This blade sweeps past a fixed hook in one-hand pruning shears and slices green branches up to 20 mm. Datum: pivot axis, tool shut; x to the tip, y to the palm, sliding face z = 0.

- Turns on a 9.95 mm shank, 2.7 mm long, which must end short of the hook.
- Hook's edge: radius 38 about (33, 24). Its back, which must hide the blade's edge: (27, −21), (49, −16.5), (60, −8).
- Lower handle: M3 screws at (−20.5, −13.5) and (−36.5, −13.5); floor at y = −18.5, x = −55 to −73.
- Return spring, 9.3 mm inside, along x = −28: seat at y = −9, shut stop inside it at y = −0.39.
- Latch nose at x = −1.03, y = 9.5 to 12.5, turning about (−15, 9.5).
- 3 mm stop pin, 11 mm out at 203°.
- Hand: 200 N, 105 mm behind the pivot.
- Sap and rain; 100,000 a year.

The edge must stay keen in wet wood, and the same piece must carry the hand's force, so blade and tang are one plate of O1 tool steel, blanked, hardened, ground and hard-chromed. At 3.1 mm it is 0.4 mm thicker than the shank is long, which keeps the shank off the hook.

The edge is an arc of 43 mm radius. Shut, its belly lies at y = −19: 5 mm past the hook's edge, yet inside the hook's back. The hook side stays flat. The outer side has a 13.5° bevel, 10 mm wide, then a 25° edge bevel, 1.5 mm wide.

The tang's tail reaches x = −73 and bears on the handle's floor, which spares the screws. A spur 5.4 mm wide fits inside the spring and forms the shut stop. The latch notch's wall leans 0.3 mm over 3.7 mm, so the push on the nose passes close to the latch's pivot and cannot throw it out. The 3.2 mm screw holes and the pin's hole are narrow for this plate and are drilled.

The model, in CadQuery:

```python
"""Blade."""

from math import cos, radians, sin, tan
import cadquery as cq

OVERTRAVEL = 1.5
LOWER_SCREWS = [(-20.5, -13.5), (-36.5, -13.5)]
SCREW_HOLE = 3.2
TANG_EDGE = 4.5
TAIL_END = -73
TAIL_H = 6
LOWER_PAD = -18.5
BORE = 10
PIN_R, PIN_ANGLE = 11, 203
PIN_D = 3
BLADE_T, BEVEL_ANGLE, EDGE_ANGLE = 3.1, 13.5, 25
EDGE_CENTRE, EDGE_R, BEVEL_W = (29, 24), 43, 11.5
HEEL, EDGE_START, PLUNGE, TIP = 242.5, 245, 253.5, 318
SPINE = [(28, 3.5), (-1.3, 13.2)]
LATCH_NOTCH = [(-1, 9.5), (-8, 10.5)]  # its wall lies square to the latch's pivot, so the return spring can't throw the nose out
BLADE_HEEL = [(-12, 1.5), (-16.5, -5.5)]
THROAT = [(2, -11), (7, -12)]
BLADE_TANG = [(TAIL_END, LOWER_PAD + TAIL_H), (TAIL_END, LOWER_PAD), (-45, LOWER_PAD), (-17.5, -20.5)]
SPRING_X = -28
SPRING_POCKET = 12.4
RECESS = 2.5
SPRING_FOOT = LOWER_SCREWS[0][1] + TANG_EDGE
PEG_W = 5.4
PEG_ROUND = 1
PEG_TIP = (PEG_W / 2 - PEG_ROUND - SPRING_X) * tan(radians(OVERTRAVEL / 2))


def polar(r, angle, centre=(0, 0)):
    return centre[0] + r * cos(radians(angle)), centre[1] + r * sin(radians(angle))


def round_corners(face, radius, *points):
    corners = [min(face.Vertices(), key=lambda v: (v.Center() - cq.Vector(*p)).Length) for p in points]
    return face.fillet2D(radius, corners)


def square_to(direction, towards):
    """The unit vector square to a direction, on the side of another vector."""
    return (towards - direction * direction.dot(towards)).normalized()


def round_end(curve, end, far, radius):
    """The round between a curve's end (0 or 1) and the line from there to a far point: its place on the curve, its arc and its point on the line."""
    corner = curve.positionAt(end)
    along = (cq.Vector(*far) - corner).normalized()
    inward = square_to(along, curve.tangentAt(end) * (1 - 2 * end))
    near, beyond = end, 0.5
    for _ in range(50):
        place = (near + beyond) / 2
        across = square_to(curve.tangentAt(place), along)
        centre = curve.positionAt(place) + across * radius
        if (centre - corner).dot(inward) < radius:
            near = place
        else:
            beyond = place
    touch = centre - inward * radius
    middle = centre - (inward + across).normalized() * radius
    return place, cq.Edge.makeThreePointArc(curve.positionAt(place), middle, touch), touch


def spring_seat(y, side):
    """A tang's inner edge, front to rear: the spring's seat with its spur; side is 1 for the hook and -1 for the blade"""
    front, rear = SPRING_X + SPRING_POCKET / 2 + 1, SPRING_X - SPRING_POCKET / 2
    fore, aft, tip = SPRING_X + PEG_W / 2, SPRING_X - PEG_W / 2, side * PEG_TIP
    return [(front, y), (fore, y), (fore, tip), (aft, tip), (aft, y), (rear, y), (rear - 2, y - side * RECESS)]


def blade_profile():
    heel, belly, tip = (cq.Vector(*polar(EDGE_R, a, EDGE_CENTRE)) for a in (HEEL, 270, TIP))
    seat = spring_seat(SPRING_FOOT, -1)
    back = cq.Edge.makeSpline([cq.Vector(*p) for p in (LATCH_NOTCH[-1], *BLADE_HEEL, seat[0])])
    start, notch_round, notch_end = round_end(back, 0, LATCH_NOTCH[0], 1.5)
    stop, seat_round, seat_start = round_end(back, 1, seat[1], 3)
    outline = cq.Wire.assembleEdges(
        [
            cq.Edge.makeThreePointArc(heel, belly, tip),
            cq.Edge.makeThreePointArc(tip, *(cq.Vector(*p) for p in SPINE)),
            *cq.Wire.makePolygon([cq.Vector(*SPINE[-1]), cq.Vector(*LATCH_NOTCH[0]), notch_end]).Edges(),
            notch_round,
            back.trim(back.paramAt(start), back.paramAt(stop)),
            seat_round,
            *cq.Wire.makePolygon(
                [seat_start, *(cq.Vector(*p) for p in (*seat[1:], *BLADE_TANG, *THROAT)), heel]
            ).Edges(),
        ]
    )
    profile = cq.Face.makeFromWires(outline)
    profile = round_corners(profile, 3, *BLADE_TANG[2:], THROAT[0])
    profile = round_corners(profile, PEG_ROUND, *seat[2:4], *seat[5:])
    profile = round_corners(profile, 0.5, seat[1], seat[4])
    profile = round_corners(profile, 1.5, *BLADE_TANG[:2], THROAT[1])
    return round_corners(profile, 0.6, SPINE[-1], LATCH_NOTCH[0])


def on_bevel(r, angle):
    """A point of the blade's wide bevel."""
    return cq.Vector(*polar(r, angle, EDGE_CENTRE), BLADE_T - (r - EDGE_R + BEVEL_W) * tan(radians(BEVEL_ANGLE)))


def through_plunge(point):
    """The plane through a point and the slanting line at which the bevel ends."""
    foot, top = on_bevel(EDGE_R, HEEL), on_bevel(EDGE_R - BEVEL_W, PLUNGE)
    normal = (top - foot).cross(point - foot)
    return cq.Plane(origin=foot, xDir=top - foot, normal=normal if normal.z > 0 else -normal)


RUN_OUT = through_plunge(cq.Vector(*THROAT[1], BLADE_T))


def wheel_cut(centre, start, section, angle=100):
    """What a grinding wheel takes along an arc, from the start angle until it runs out; section: (radius, z)."""
    plane = cq.Plane(origin=(*centre, 0), xDir=(*polar(1, start), 0), normal=(*polar(1, start - 90), 0))
    return cq.Workplane(plane).polyline(section).close().revolve(angle, (0, 0), (0, 1))


toe, slope = EDGE_R + 1, tan(radians(EDGE_ANGLE))
wide = wheel_cut(EDGE_CENTRE, HEEL - 5, [(EDGE_R - BEVEL_W, BLADE_T), (toe, on_bevel(toe, HEEL).z), (toe, BLADE_T)])
wide = wide.intersect(cq.Workplane(RUN_OUT).box(300, 300, 300, centered=(True, True, False)))
narrow = wheel_cut(EDGE_CENTRE, EDGE_START, [(EDGE_R - 3, 3 * slope), (toe, -slope), (toe, 3 * slope)])

blade = cq.Workplane(obj=cq.Solid.extrudeLinear(blade_profile(), cq.Vector(0, 0, BLADE_T)))
blade = (
    blade.cut(wide)
    .cut(narrow)
    .pushPoints([(0, 0)])
    .circle(BORE / 2)
    .cutBlind(BLADE_T)
    .pushPoints(LOWER_SCREWS)
    .circle(SCREW_HOLE / 2)
    .cutBlind(BLADE_T)
    .pushPoints([polar(PIN_R, PIN_ANGLE)])
    .circle(PIN_D / 2)
    .cutBlind(BLADE_T)
)

result = blade
```
